- A bar that fixes a thin ABS tray to a steel cross tube on a standing aid, with no screw heads on the tray's top.
- It lies between the tray's flat underside and the tube's top, which are 10 mm apart. The tube is 25 mm wide and 580 mm long; the tray is wider.
- Two M5 screws come up through the tube, 200 mm to each side of the middle, and reach 9 mm above it.
- Leaning puts 300 N on the tray, shared by two bars. The screws only keep the tray from lifting or sliding.
- The tray may come off for cleaning or replacement many times.
- 600 a year.

The gap sets the thickness at 10 mm. The rest is about spreading load into a thin tray and giving the screws a thread that lasts.

The bar is ABS like the tray, so one cement bonds both and they expand alike. It measures 520 × 40 mm. That is 15 mm wider than the tube, so the tray rests on a broader strip than the tube's top, and about 20,000 mm² are glued.

A thread cut in ABS would wear after a few removals. So two 6.4 mm holes, 200 mm from the middle, take brass M5 inserts that are melted in from the tube's side. The screws end 1 mm below the tray and can't push through it.

Common M5 inserts of this kind need a 6.4 mm hole. A 6 mm one would be 0.4 mm too small: more ABS melts than has room, and it can set in the screw's way. If the maker of the chosen insert gives another size, the holes are drilled to that.

The outline is cut from sheet, with 5 mm corners, and the holes are drilled. No tool is needed.

The part in FreeCAD (millimetres):

```python
"""Tray batten."""

import FreeCAD as App
import Part
from FreeCAD import Vector

SIDES = (1, -1)  # left, right
BATTEN, BATTEN_SCREW_X = (520, 40, 10), 200


def plate(w, h, thickness, r, *holes):
    """A flat piece; each set of holes is (diameter, places)."""
    piece = Part.makeBox(w, h, thickness, Vector(-w / 2, -h / 2, 0))
    corners = [e for e in piece.Edges if abs(e.CenterOfMass.z - thickness / 2) < 1e-6]
    piece = piece.makeFillet(r, corners)
    for d, places in holes:
        for x, y in places:
            piece = piece.cut(Part.makeCylinder(d / 2, thickness + 2, Vector(x, y, -1)))
    return piece


result = plate(*BATTEN, 5, (6.4, [(s * BATTEN_SCREW_X, 0) for s in SIDES]))  # holes for melted-in M5 inserts
Part.show(result)
```
